- Holds the head of an M4 screw that pulls a motor upward to tension its belt.
- It sits on the top edge of an upright aluminium plate, 10 mm thick with 0.5 mm chamfers. Datum: the middle of that edge, at the plate's front face.
- The plate offers two M4 threads at x ±7, 4 mm behind the front face, 7.2 mm deep.
- The tension screw stands upright at x 0, 8 mm in front of the face, and pulls down with 490 N while the belt is set. Afterwards other screws hold the motor.
- The screw must turn freely, with a washer under its head.
- Indoors. 400 a year.

A flat piece on the plate's edge is enough: it works as a short lever over the front corner. I cut it from 4 mm S235 by laser, then drill and countersink it.

Because of the chamfer it tips about a line 0.5 mm behind the face. The moment there is 490 × 8.5 = 4.2 N m. Leaving out the width that the two countersinks take, 13.4 mm remains, and 4,165 / (13.4 × 4² / 6) = 117 MPa, half of what S235 yields at.

The two fixing screws are 3.5 mm behind that line, so together they hold 490 × 8.5 / 3.5 = 1,190 N. That is 68 MPa in each M4.

The piece is 25 mm wide, to go round both countersinks. The tension screw has a 4.5 mm clearance hole. The back edge stops 9.5 mm behind the face, at the plate's rear chamfer, and the front corners have a radius of 10 mm.

The model, in build123d:

```python
"""Tension bracket."""

from build123d import *

CLEARANCE = {3: 3.4, 4: 4.5, 5: 5.5, 6: 6.6}
COUNTERSINK = {3: 6.8, 4: 9.1}
LEAD_IN = 0.5
PLATE_T = 10
TENSION_Y = -8  # the screw draws the belt to 380 N, 190 a span, so that neither span slackens at peak torque; the motor screws then hold it
BRACKET_W, BRACKET_T, BRACKET_NOSE, BRACKET_R = 25, 4, 20, 10
BRACKET_SCREW_X = 7
BRACKET_SCREW_Y = 4
SIDES = (1, -1)


def both_sides(x, y):
    return [(side * x, y) for side in SIDES]


def bracket_outline():
    with BuildSketch() as outline:
        with Locations((0, PLATE_T - LEAD_IN)):
            Rectangle(BRACKET_W, PLATE_T - LEAD_IN + BRACKET_NOSE, align=(Align.CENTER, Align.MAX))
        fillet(outline.vertices().group_by(Axis.Y)[0], BRACKET_R)
    return outline.sketch


with BuildPart() as bracket:
    extrude(bracket_outline(), amount=BRACKET_T)
    with Locations((0, TENSION_Y)):
        Hole(CLEARANCE[4] / 2)
    with Locations((0, 0, BRACKET_T)), Locations(both_sides(BRACKET_SCREW_X, BRACKET_SCREW_Y)):
        CounterSinkHole(CLEARANCE[4] / 2, COUNTERSINK[4] / 2, counter_sink_angle=90)

result = bracket.part
```
